An operator opens this cover behind a robot station to change trays, with both hands free afterwards. One piece should serve left and right. Datum: the cell's middle (x) and the deck's top (z).

- Opening, right side: from x = 0, where the other cover begins, to a post at x 545 to 575; rail top at z = −20 below; hinge axis at z = 320 above. It shuts flat against post and rail from outside.
- Two friction hinges at x 65 and 485, 2.5 N m each, with M5 screws 30 mm apart on a line at z = 305. It must stay open at any angle.
- Safety magnet: M5 at x 458 and 502, z 5.
- Catch plate: M5 at x 253 and 297, z −12.7.
- Knob: M5 at (275, 20).
- Clear, no splinters; fingers kept out when shut.
- 20 a year.

Staying open at any angle limits the weight: the two hinges hold 5 N m. In 8 mm polycarbonate the flap weighs 0.548 × 0.342 × 0.008 × 1,200 = 1.8 kg. Its middle lies 173 mm from the axis, so held level it pulls with 3.1 N m, or about 3.4 N m with its fittings. That leaves a third of the friction in hand.

It measures 548 × 342 mm. It laps 5 mm over the post and 4 mm over the rail, so it cannot be pushed through at those edges. At the middle it stops 2 mm short, which leaves 4 mm between two flaps, too little for a finger.

It is routed from flat clear sheet with nine plain 5.5 mm holes. Nothing is countersunk or stepped, so the same piece turned over fits the left side. The holes are close to their M5 screws because the flap hangs on two hinges only, and little growth builds up between them.

CAD program (CadQuery, mm):

```python
"""Flap, drawn lying down: y here is the cell's height z, and z here runs through the sheet."""

import cadquery as cq

CLEAR = {2: 2.4, 3: 3.4, 4: 4.5, 5: 5.5, 6: 6.6, 8: 9}
HINGE_PX = 30  # screw pitch across the pin
HINGE_PY = 30  # screw pitch along the pin
MID_Z = 335
BASE_T = 18.2  # ground on both faces
SHEET_T = 1.52
STIFF_PANE_T = 8
DECK_UNDER = -BASE_T - SHEET_T

# a loading flap behind each station
FLAP_BOTTOM = -24
FLAP_EDGE = 550
FLAP_AXIS_Z = MID_Z - HINGE_PX / 2
FLAP_GAP = 2
FLAP_HINGE_XS = (65, 485)
FLAP_KNOB = (275, 20)
FLAP_MAGNET_Z = 5

# magnetic, under the knob
CATCH_SIZE = (46, 20, 14)
CATCH_STRIKE_SCREWS = 44
CATCH_Z = DECK_UNDER + CATCH_SIZE[2] / 2

# face to face with its magnet
DOOR_SWITCH_SCREWS = 44
DOOR_SWITCH_X = 480


def pair(distance):
    return (-distance / 2, distance / 2)


hinge_screws = [(x + u, FLAP_AXIS_Z - HINGE_PX / 2) for x in FLAP_HINGE_XS for u in pair(HINGE_PY)]
strike_screws = [(FLAP_KNOB[0] + u, CATCH_Z) for u in pair(CATCH_STRIKE_SCREWS)]
magnet = [(DOOR_SWITCH_X + u, FLAP_MAGNET_Z) for u in pair(DOOR_SWITCH_SCREWS)]

width = FLAP_EDGE - FLAP_GAP
height = FLAP_AXIS_Z - FLAP_GAP - FLAP_BOTTOM

result = (
    cq.Workplane("XY", origin=(FLAP_GAP, FLAP_BOTTOM, 0))
    .box(width, height, STIFF_PANE_T, centered=False)
    .edges("|Z")
    .fillet(2)
    .faces(">Z")
    .workplane(origin=(0, 0, 0))
    .pushPoints(hinge_screws + magnet + strike_screws + [FLAP_KNOB])
    .hole(CLEAR[5])
)
```
